This part is the visible front of an RJ45 jack and guides both the plug and the tips of its contact springs. Sizes in mm from the middle of the front face, y rearward, z up.

1. Front 14.5 x 16, ahead of a metal body that starts at y 1.2.
2. Port 11.9 x 6.8, centred at z -0.8, with latch slots 6.3 and 4.06 wide below it. The plug stops at y 8.45 under 30 N. Its latch catches on the body at y 2.4.
3. Eight springs at 1.02 pitch, 0.45 wide at the tips. The tips end at y 11.2, rest with their undersides at z 0.13 and rise 0.75. Above the port their bends reach |x| 3.9, and their carrier, from y 9 rearward, |x| 4.65.
4. The body's bore is 12 wide at its front and reaches z ±7.15; it narrows by 0.5° a side to 11.83 at y 10.75, where it steps outward to 12.7. Its side notches run to y 4.3, z 3.2 to 7.0. Two ribs at |x| 3.2 to 3.95 rise 3° from z -6.2.
5. Fitted from the front by hand, without glue; insulating, V-0, 500,000 a year.

Springs that carry 57 V rest on this part, and it has to snap in, so it is moulded in PC-ABS V0.

Two rails lie on the body's ribs and end in stops about 1.1 mm high and 2.7 mm wide. Half of 30 N on each gives 5 MPa. Behind them a 1.1 mm wall holds the comb. Its slots are 0.6 mm wide, flared to 0.8 at the top, and leave 0.42 mm of wall between springs. Their floors hold the tips up, so that the springs are already loaded when the blades arrive.

Side tabs fill the body's notches. From them two arms, tapering from 1.35 to 1.0 mm, run back on either side of the springs. Their barbs pass the bore by bending 0.33 mm over some 6.7 mm, a strain of at most 1.5 x 1.35 x 0.33 / 6.7² = 1.5 %, and then catch behind the step.

The model, in CadQuery:

```python
"""Face plate."""

from math import cos, radians, tan
import cadquery as cq

DRAFT = 0.5
SHUT_OFF = 3  # the lean of edges along which the halves of a tool shut on each other
PLAY, GAP = 0.1, 0.15  # a side, between pieces that nest and pieces that pass
EDGE_R, BREAK_R = 0.4, 0.2
WALL = 1.1  # of the mouldings
NOSE_W, NOSE_H, NOSE_R = 14.5, 16, 0.6
FACE_T = 1.2
TAB_END, TAB_LOW, TAB_TOP = 4.2, 3.3, 6.9
PORT_W, PORT_H, PORT_Z = 11.9, 6.8, -0.8
MOUTH = 0.1  # more at the front, for draft
SLOT_W, SLOT_Z, KEY_W, KEY_Z = 6.3, -6.1, 4.06, -7.3  # the two slots for the plug's latch
SILL_Z = -7.05
CATCH_Y, STOP_Y, STOP_H, COMB_Y = 2.4, 8.45, 1.2, 10.75
PITCH = 1.02
PORT_X, SLOT_X = (PORT_W + MOUTH) / 2, (SLOT_W + MOUTH) / 2
PORT_FLOOR, PORT_TOP = PORT_Z - (PORT_H + MOUTH) / 2, PORT_Z + (PORT_H + MOUTH) / 2
PIN_X = [(pin - 3.5) * PITCH for pin in range(8)]
ROOM_Z = 7.15
BARB, BARB_L = 0.3, 0.95
COMB_SLOT, COMB_MOUTH, COMB_TOP = 0.6, 0.8, 1.2
COMB_END, FLANK_X = COMB_Y + WALL, PORT_X - GAP
ARM_IN, BARB_Y, LIP_END = FLANK_X - WALL, COMB_END - BARB_L, CATCH_Y + PLAY
CONTACT_T = 0.4
CONTACT_SLOPE = 20
KNEE, CONTACT_TIP = (1.5, 3.85), 11.2  # on the centre line
CARRIER_Y = 9
LEAD_IN = 0.3


def slope(degrees):
    return tan(radians(degrees))


def mirrored(half):
    """A whole front view from its right half."""
    return half + [(-u, v) for u, v in reversed(half)]


def across(corners, width):
    """Extrudes a side view (y, z) to a width centred on x = 0."""
    return cq.Workplane("YZ").polyline(corners).close().extrude(width / 2, both=True)


def along(corners, y):
    """Extrudes a front view (x, z) from y[0] to y[1]."""
    return cq.Workplane("XZ", origin=(0, y[0], 0)).polyline(corners).close().extrude(y[0] - y[1])


def upward(corners, z):
    """Extrudes a plan (x, y) between two values of z."""
    return cq.Workplane("XY", origin=(0, 0, z[0])).polyline(corners).close().extrude(z[1] - z[0])


def rail_underside(y):
    # The face plate's rails and the ribs under them rise toward the rear
    return SLOT_Z + (y - FACE_T) * slope(SHUT_OFF)


def drop(y):
    """What the draft has taken from the port's faces at this depth."""
    return (y - FACE_T) * slope(DRAFT)


def between_arms():
    # The plan of the room for the hairpins and the carrier, which widens toward the rear
    return mirrored([(ARM_IN + (y - CARRIER_Y) * slope(SHUT_OFF), y) for y in (FACE_T, COMB_END)])


plate = (
    cq.Workplane("XZ")
    .rect(NOSE_W, NOSE_H)
    .extrude(-FACE_T)
    .edges("|Y")
    .fillet(NOSE_R)
    .faces("<Y")
    .edges()
    .fillet(EDGE_R)
)
port = mirrored([
    (KEY_W / 2, SILL_Z), (KEY_W / 2, SLOT_Z), (SLOT_X, SLOT_Z),
    (SLOT_X, PORT_FLOOR), (PORT_X, PORT_FLOOR), (PORT_X, PORT_TOP),
])
plate = plate.cut(along(port, (0, FACE_T)))

# Floor rails with the plug's stops, and the rear wall
rails = across([
    (FACE_T, SLOT_Z), (COMB_END, rail_underside(COMB_END)), (COMB_END, COMB_TOP), (COMB_Y, COMB_TOP),
    (COMB_Y, PORT_FLOOR + STOP_H), (STOP_Y, PORT_FLOOR + STOP_H),
    (STOP_Y, PORT_FLOOR + drop(STOP_Y)), (FACE_T, PORT_FLOOR),
], 2 * FLANK_X)
rails = rails.edges(cq.NearestToPointSelector((0, STOP_Y, PORT_FLOOR + STOP_H))).fillet(BREAK_R)
latch_slot = (
    cq.Workplane("ZX", origin=(0, FACE_T, 0))
    .center((KEY_Z + PORT_Z) / 2, 0)
    .rect(PORT_Z - KEY_Z, 2 * SLOT_X)
    .extrude(COMB_Y - FACE_T, taper=DRAFT)
)
plate = plate.union(rails).cut(latch_slot)

# The block over the port ends in the side tabs; two tapered snap arms run on from it
tabs = (
    cq.Workplane("XY", origin=(0, FACE_T, TAB_LOW))
    .box(NOSE_W, TAB_END - FACE_T, TAB_TOP - TAB_LOW, centered=(True, False, False))
    .edges("|X and >Y")
    .fillet(NOSE_R)
)
tip = FLANK_X + PLAY + BARB
arms = across([
    (FACE_T, PORT_TOP), (COMB_END, PORT_TOP - drop(COMB_END)),
    (COMB_END, TAB_TOP - drop(COMB_END)), (FACE_T, TAB_TOP),
], NOSE_W).intersect(upward(mirrored([
    (FLANK_X, FACE_T), (FLANK_X, BARB_Y), (tip, BARB_Y), (tip, BARB_Y + BREAK_R), (FLANK_X, COMB_END),
]), (0, ROOM_Z)))
plate = plate.union(tabs).union(arms)

# Room for the hairpins, over a lip that carries the port's roof on past the catch
plate = plate.cut(upward(between_arms(), (COMB_TOP, ROOM_Z)))
plate = plate.union(across([
    (FACE_T, PORT_TOP), (LIP_END, PORT_TOP - drop(LIP_END)),
    (LIP_END, PORT_TOP + EDGE_R), (FACE_T, PORT_TOP + WALL),
], 2 * ARM_IN))

# A flared comb preloads the contacts' tips and guides them through their stroke
tip_z = KNEE[1] - (CONTACT_TIP - KNEE[0]) * slope(CONTACT_SLOPE)
floor = tip_z - CONTACT_T / 2 * cos(radians(CONTACT_SLOPE))
slot = along(
    mirrored([(COMB_SLOT / 2, floor), (COMB_SLOT / 2, COMB_TOP - LEAD_IN), (COMB_MOUTH / 2, COMB_TOP)]),
    (COMB_Y, COMB_END),
)
for x in PIN_X:
    plate = plate.cut(slot.translate((x, 0, 0)))

result = plate
```
